On top of a wafer robot's turning column sits the piece that carries the arm. Heights count from the column tube's top edge; the tube is 80 mm outside and 72 mm in bore down to −15 mm, then 71 mm, with four radial M3 screws at −5 mm. The arm turns on a pair of 50 × 66 × 8 mm bearings that start at +9 mm. On them sits a pulley of 24 mm bore, held by four M4 screws on a 37 mm circle and a 3 mm dowel. An 8 mm drive shaft runs up the middle in two 8 × 16 × 5 mm bearings, and its wheel sits above +36 mm. The motor hangs below on four M3 standoffs, on a 58 mm circle. Air tubes and leads need a 9 mm passage 18 mm off the axis. A 4 mm pin on the arm, at 32 mm radius and reaching down to +0.3 mm, must be stopped after 184° of travel. The ring that holds this pin turns with the arm; it has a 56 mm bore and its underside is at +3 mm. The arm loads the piece with 10 N m and 32 N. We build 200 robots a year.

Arm, shaft and column must share one axis, so a single turned piece of 6061 holds all three. A 14 mm spigot enters the tube with 0.04 mm of play and takes the radial screws. An 80 mm collar closes the tube's edge.

Above it a 55 mm shoulder carries the inner ring, and the 50 mm journal ends 0.4 mm short of the bearings' top. The pulley therefore clamps the rings and doesn't rest on the journal. At 10 N m the journal sees about 1 MPa.

A 24 mm neck centres the pulley and holds the upper shaft bearing. The lower one sits in the foot, 45 mm away, which steadies the shaft against its belt. The 9 mm passage runs beside the neck and leaves 2.5 mm of wall to the journal's surface.

The collar is 2.5 mm thick, and a 5.4 mm wide curved groove is milled through that height. Its ends meet the arm's pin, so the stop needs no extra piece.

CAD program (build123d, mm):

```python
"""Shoulder support. Heights count from the robot's underside, with the lift down: the column tube's top edge is at z = 604."""

import math
from build123d import *

def polar(r, angle, *z):
    return (r * math.cos(math.radians(angle)), r * math.sin(math.radians(angle)), *z)


def ring(r, count, start=0):
    return [polar(r, start + 360 * k / count) for k in range(count)]


PITCH = {2: 0.4, 2.5: 0.45, 3: 0.5, 4: 0.7, 5: 0.8, 6: 1, 6.35: 1.27}
TAP_DRILL = {2: 1.6, 2.5: 2.05, 3: 2.5, 4: 3.3, 5: 4.2, 6: 5, 6.35: 5.1}
DOWEL_TIGHT = 2.98
PIN_D = 4
EDGE = 0.3  # lead-in on turned edges
PLAY, PRESS = 0.04, 0.01  # off the shaft, at pilots; off the seat, where a bearing is pressed in
NIP = 0.4  # a clamp stands this far off its seat, so that it still bears on two rings at their least width
B688 = (8, 16, 5, 10.6)
SHOULDER_BEARING = (50, 66, 8, 55.6)
REACH_OVERRUN = 2  # the reach's stops lie so far beyond the stretched arm
COLUMN_D = 80
COLUMN_BORE = 72
COLUMN_Z = (243, 604)
COLUMN_SPIGOT = 14
TOP_RING_T = 2.5
COLUMN_SCREW_Z, COLUMN_SCREWS = (250, 599), (0, 90, 180, 270)
SUPPORT_FOOT = COLUMN_Z[1] - COLUMN_SPIGOT
R_HANGERS = ring(29, 4, 45)
Z1 = 613
REACH_PIN_R = 32
REACH_GROOVE_W = 5.4
REACH_GROOVE_END = REACH_OVERRUN - math.degrees((REACH_GROOVE_W - PIN_D) / 2 / REACH_PIN_R)
REACH_GROOVE = (-REACH_GROOVE_END, 180 + 2 * REACH_GROOVE_END)  # start and sweep
LINE_BUSH = (8, 9, 5.5, 13, 0.5)
NECK_D, NECK_TOP, FIXED_SCREWS, LINE_HOLE, LINE_HOLE_D = 24, 27, ring(18.5, 4, 45), polar(18, 270), LINE_BUSH[1]
FIXED_DOWEL = polar(18.5, 90)


def down(spots, z):
    """Places on a face that looks up."""
    return [Pos(x, y, z) for x, y in spots]


def up(spots, z):
    """Places on a face that looks down."""
    return [Pos(x, y, z) * Rot(180, 0, 0) for x, y in spots]


def radial(r, angle, z, y=0):
    """A place on a face that looks outward at that angle; its x is level."""
    return Rot(0, 0, angle) * Pos(r, y, z) * Rot(0, 90, 0) * Rot(0, 0, 90)


def drilled(places, d, depth):
    with Locations(*places):
        Hole(d / 2, depth)


def tapped(places, d, depth, through=False):
    """A thread at its major diameter; a blind one is drilled three pitches deeper."""
    drilled(places, d, depth)
    if not through:
        drilled(places, TAP_DRILL[d], depth + 3 * PITCH[d])


def reamed(places, d, depth):
    drilled(places, d, depth)
    drilled(places, round(d - 0.2, 1), depth + 0.6)


def contour(z0, outside, inside=(), edge=EDGE, square=()):
    """Half section (r, z) of a turned piece from steps (diameter, up to z), anticlockwise, with a lead-in on each free edge."""
    steps = lambda rows: [(d / 2, z) for (d, top), low in zip(rows, [z0] + [t for _, t in rows]) for z in (low, top)]
    corners = steps(outside) + steps(inside or [(0, outside[-1][1])])[::-1]
    points = []
    for a, b, c in zip(corners[-1:] + corners, corners, corners[1:] + corners[:1]):
        free = (b[0] - a[0]) * (c[1] - b[1]) - (b[1] - a[1]) * (c[0] - b[0]) > 0 and b[0] > 0 and b not in square
        if free and min(math.dist(a, b), math.dist(b, c)) > 1.5 * edge:
            points += [tuple(v + (w - v) * edge / math.dist(b, end) for v, w in zip(b, end)) for end in (a, c)]
        else:
            points.append(b)
    return points


def section(points):
    with BuildSketch(Plane.XZ) as half:
        Polygon(*points, align=None)
    return half.sketch


def arc_slot(r, width, start, sweep, z):
    with BuildSketch(Plane.XY.offset(z)) as slot:
        with BuildLine(mode=Mode.PRIVATE) as middle:
            CenterArc((0, 0), r, start, sweep)
        SlotArc(middle.edge(), width)
    return slot.sketch


PAIR_H = 2 * SHOULDER_BEARING[2]
JOURNAL_TOP = Z1 + PAIR_H
SUPPORT_PROFILE = contour(SUPPORT_FOOT, [(COLUMN_BORE - PLAY, COLUMN_Z[1]), (COLUMN_D, COLUMN_Z[1] + TOP_RING_T), (55, Z1), (SHOULDER_BEARING[0], JOURNAL_TOP - NIP), (NECK_D - PLAY, Z1 + NECK_TOP)],
                          [(B688[1] - PRESS, SUPPORT_FOOT + B688[2]), (14, Z1 + NECK_TOP - B688[2]), (B688[1] - PRESS, Z1 + NECK_TOP)])

with BuildPart() as support:
    revolve(section(SUPPORT_PROFILE), axis=Axis.Z)
    drilled(down([LINE_HOLE], JOURNAL_TOP), LINE_HOLE_D, JOURNAL_TOP - SUPPORT_FOOT)
    tapped(down(FIXED_SCREWS, JOURNAL_TOP), 4, 11)
    reamed(down([FIXED_DOWEL], JOURNAL_TOP), DOWEL_TIGHT, 5)
    extrude(arc_slot(REACH_PIN_R, REACH_GROOVE_W, *REACH_GROOVE, COLUMN_Z[1]), TOP_RING_T, mode=Mode.SUBTRACT)
    tapped(up(R_HANGERS, SUPPORT_FOOT), 3, 7)
    tapped([radial(COLUMN_BORE / 2, a, COLUMN_SCREW_Z[1]) for a in COLUMN_SCREWS], 3, 8)

result = support.part
```
